Each corner of a tracked pool robot has a wheel that takes gear drive, moves a rubber track and turns a roller: 80,000 a year, the same at driven and free corners. Along its axis, with x from the robot's middle, a module 2 idler with 28 teeth meshes at x 154.5 to 164.5, on 54 mm centres. The track lies at x 167.5 to 186, with an inner radius of 31.4 mm and 14 lugs round the wheel, 3 mm deep and 5.4 mm wide at the tip; a 2.8 mm guide rib runs inside its outer edge. The roller's tube ends at x 154, where its bore is 46.6 mm; the bore narrows inward by 0.55° a side. Two opposite keyways in it, 3.2 mm wide, run in to x 141, each with a window through the wall at x 143 to 147. A plain bush for the fixed 12 mm axle, 14 mm outside, seats at x 191.6. Torque peaks at 4.4 N m, at 40 rpm, in sandy water.

One acetal moulding combines ring gear, track wheel and coupling, as acetal runs against gears in water without grease. On 54 mm centres the ring needs 26 teeth. At 4.4 N m the tooth force is 4.4/0.026 = 169 N; over 10 mm of face that bends a tooth with about 169/(10 × 2 × 0.35) = 24 MPa.

Fourteen grooves give the lugs 0.6 to 0.9 mm a side, as the grooves widen inboard for draft. A ring groove holds the guide rib and keeps the track on in both directions, helped by a 75 mm flange outside.

A spigot enters the tube. Two keys, 3 mm wide, carry the torque, and two 0.6 mm barbs hold it axially, so no screws are needed. Seven spokes join rim and hub and end under grooves.

The bush seat is moulded 0.4 mm small and reamed to 14 H7, since draft would spoil a press fit.

The part in build123d (millimetres):

```python
"""Wheel."""

import math
from build123d import *

LEAST_DRAFT = 0.6
BUSH_D = 14
BUSH_FLANGE = 20
KEY_X = 141
SEAT_STOCK = 0.4
BARB = 0.6
TUBE_X = (6, 154)
TUBE_BORE_R = 23.3
TUBE_WINDOW_X = 145
TRACK_X = (167.5, 186)
TRACK_LUGS = 14
TRACK_R = 31.4
TRACK_TOOTH = 3
TRACK_LUG, TRACK_GUIDE = (5.4, 7.4), 2.8  # width of a lug at tip and root, and of the rib that runs in the wheels' grooves
WHEEL_FLANGE_X, WHEEL_FLANGE_D, WHEEL_HUB_X = (186.5, 190.3), 75, 191.6
MODULE = 2
RING_TEETH = 26
BACKLASH = 0.4
SUBTRACT = Mode.SUBTRACT
X = Vector(1, 0, 0)
Y = Vector(0, 1, 0)


def tan(degrees):
    return math.tan(math.radians(degrees))


def polar(r, degrees, centre=(0, 0)):
    return centre[0] + r * math.cos(math.radians(degrees)), centre[1] + r * math.sin(math.radians(degrees))


def at_x(x):
    """Sketch plane with coordinates (y, z); it looks along +x."""
    return Plane((x, 0, 0), x_dir=Y, z_dir=X)


def at_z(z):
    return Plane.XY.offset(z)


def face_on(plane, edges):
    face = Face(Wire(edges))
    return plane * (face if face.normal_at().Z > 0 else -face)


def sketch(plane, points):
    """A face through corners (u, v) or (u, v, radius)."""
    corners, edges, ends = [Vector(*p[:2]) for p in points], [], []
    for k, p in enumerate(corners):
        radius = points[k][2] if len(points[k]) > 2 else 0
        back, on = (corners[k - 1] - p).normalized(), (corners[(k + 1) % len(corners)] - p).normalized()
        half = math.radians(back.get_angle(on)) / 2
        ends.append((p + back * radius / math.tan(half), p + (back + on).normalized() * radius * (1 / math.sin(half) - 1),
                     p + on * radius / math.tan(half)) if radius else (p, None, p))
    for (a, middle, b), following in zip(ends, ends[1:] + ends[:1]):
        if middle is not None:
            edges.append(Edge.make_three_point_arc(a, middle, b))
        if (following[0] - b).length > 1e-6:
            edges.append(Edge.make_line(b, following[0]))
    return face_on(plane, edges)


def rect(u0, u1, v0, v1, r=0):
    (u0, u1), (v0, v1) = sorted((u0, u1)), sorted((v0, v1))
    return [(u0, v0, r), (u1, v0, r), (u1, v1, r), (u0, v1, r)]


def pad(face, height, draft=0):
    """A prism on a sketch; a negative height goes backwards, and the draft narrows it on its way."""
    way = face.normal_at() * height
    return Solid.extrude_taper(face if height > 0 else -face, way, draft) if draft else Solid.extrude(face, way)


def peg(start, way, length, d, draft=0):
    """A pin, boss or hole of diameter d at its start, narrowing by the draft."""
    plane = Plane(start, z_dir=way)
    return Solid.make_cone(d / 2, d / 2 - length * tan(draft), length, plane) if draft else Solid.make_cylinder(d / 2, length, plane)


def skin(faces, ruled=False):
    return Solid.make_loft([f.outer_wire() for f in faces], ruled)


def gear_outline(x, teeth, thinner=0.0, phase=0.0):
    """Involute spur teeth at 20 degrees, with half the backlash taken off each."""
    pitch = MODULE * teeth / 2
    base, tip, root = pitch * math.cos(math.radians(20)), pitch + 0.9 * MODULE - thinner, pitch - 1.2 * MODULE - thinner
    involute = lambda r: math.tan(a := math.acos(min(base / r, 1))) - a
    half = lambda r: math.degrees((math.pi * MODULE - BACKLASH) / 4 / pitch - thinner / r + involute(pitch) - involute(r))
    radii, edges = (max(base, root + 0.3), pitch, tip), []
    for k in range(teeth):
        middle = phase + 360 * k / teeth
        rise, fall = ([polar(r, middle + way * half(r)) for r in radii] for way in (-1, 1))
        feet = [polar(root, a) for a in (middle - half(radii[0]), middle + half(radii[0]), middle + 360 / teeth - half(radii[0]))]
        edges += [Edge.make_line(feet[0], rise[0]), Edge.make_three_point_arc(*rise), Edge.make_line(rise[2], fall[2]),
                  Edge.make_three_point_arc(*fall[::-1]), Edge.make_line(fall[0], feet[1]), Edge.make_line(feet[1], feet[2])]
    return face_on(at_x(x), edges)


def gear(x0, x1, teeth, phase=0.0):
    """The sketches of a gear that is thinner at x1 by its draft."""
    return [gear_outline(x0, teeth, 0, phase), gear_outline(x1, teeth, abs(x1 - x0) * tan(0.6), phase)]


def turned(profile):
    """Half a section in (x, radius), to revolve about x."""
    return sketch(Plane.XY, profile)


def seat_bore(start, way, d, depth, lead, cut=True):
    """A straight seat for a bush, seal or O-ring, with a lead-in of 20 degrees. One that is reamed or bored is moulded small, with draft."""
    hole = peg(start, way, depth, d) if cut else peg(start, way, depth, d - SEAT_STOCK, LEAST_DRAFT)
    return hole + peg(start, way, lead + 1, d + 2 * lead * tan(20), 20)


def bush_seat(x, way, depth, reamed):
    """The 14 H7 seat of a flanged bush, which is pressed in along way."""
    return seat_bore((x, 0, 0), way, BUSH_D, depth, 0.8, reamed)


def spokes(x, count, r0, r1, thick=2):
    return [Rot(360 * k / count, 0, 0) * sketch(at_x(x), rect(r0, r1, -thick / 2, thick / 2)) for k in range(count)]


def tube_radius(x, at_end):
    return at_end - (TUBE_X[1] - x) * tan(0.55)


def roller_keys(play=0.0):
    """Two keys on the wheel's spigot that drive the tube."""
    return [pad(sketch(at_x(TUBE_X[1]), rect(way * 22, way * (TUBE_BORE_R + 1.7 + play), -1.5 - play, 1.5 + play)), KEY_X - TUBE_X[1] - play, 0.6)
            for way in (1, -1)]


def barbs(x, r, half):
    """Two catches for the windows at x; they stand over radius r, with their lead-in toward -x."""
    profile = [(x - 1.8, r - 1), (x - 1.8, r), (x + 1, r + BARB), (x + 1.8, r + BARB), (x + 1.8, r - 1)]
    return [pad(sketch(at_z(-half), [(u, way * v) for u, v in profile]), 2 * half) for way in (1, -1)]


GROOVE_R, GUIDE_X = TRACK_R - TRACK_TOOTH - 0.3, TRACK_X[1] - TRACK_GUIDE - 0.5
reamed = True

(x0, x1), ring, spigot = WHEEL_FLANGE_X, TUBE_X[1], 140
grip = lambda x: tube_radius(x, TUBE_BORE_R) - 0.05
with BuildPart() as wheel:
    revolve(turned([(TRACK_X[0], 0), (TRACK_X[0], TRACK_R - 0.2), (x0, TRACK_R), (x0, WHEEL_FLANGE_D / 2, 1), (x1, WHEEL_FLANGE_D / 2, 1),
                    (x1, 0)]), Axis.X)
    tip, root = (width / 2 + 0.5 for width in TRACK_LUG)
    groove = lambda x, g: sketch(at_x(x), [(-tip - g, GROOVE_R - g), (tip + g, GROOVE_R - g), (root + 0.5 + g, TRACK_R + 1),
                                           (-root - 0.5 - g, TRACK_R + 1)])
    add([Rot(360 * k / TRACK_LUGS, 0, 0) * skin([groove(TRACK_X[0], 0.2), groove(x0, 0)], True) for k in range(TRACK_LUGS)], mode=SUBTRACT)
    revolve(turned(rect(GUIDE_X, x0, GROOVE_R - 0.3, TRACK_R + 1)), Axis.X, mode=SUBTRACT)  # guides the track both ways
    loft(gear(TRACK_X[0], ring, RING_TEETH), ruled=True)
    revolve(turned([(spigot, 0), (spigot, grip(spigot) - 0.6), (spigot + 1, grip(spigot + 1)), (ring, grip(ring)), (ring, 0)]), Axis.X)
    add(peg((spigot, 0, 0), X, TRACK_X[0] - spigot, 41.6, 0.6), mode=SUBTRACT)
    add(peg((x1, 0, 0), -X, x1 - TRACK_X[0] - 3, 52, 0.6), mode=SUBTRACT)
    extrude([Rot(90, 0, 0) * spoke for spoke in spokes(TRACK_X[0] + 3, 7, 9, 26.9)], 17, taper=0.6)  # they end under grooves
    add(peg((TRACK_X[0] + 1, 0, 0), X, WHEEL_HUB_X - TRACK_X[0] - 1, BUSH_FLANGE + 0.5, 0.6))
    add(bush_seat(WHEEL_HUB_X, -X, WHEEL_HUB_X - TRACK_X[0], reamed), mode=SUBTRACT)
    add(roller_keys() + barbs(TUBE_WINDOW_X, TUBE_BORE_R + 1.6, 1.2))

result = wheel.part
```
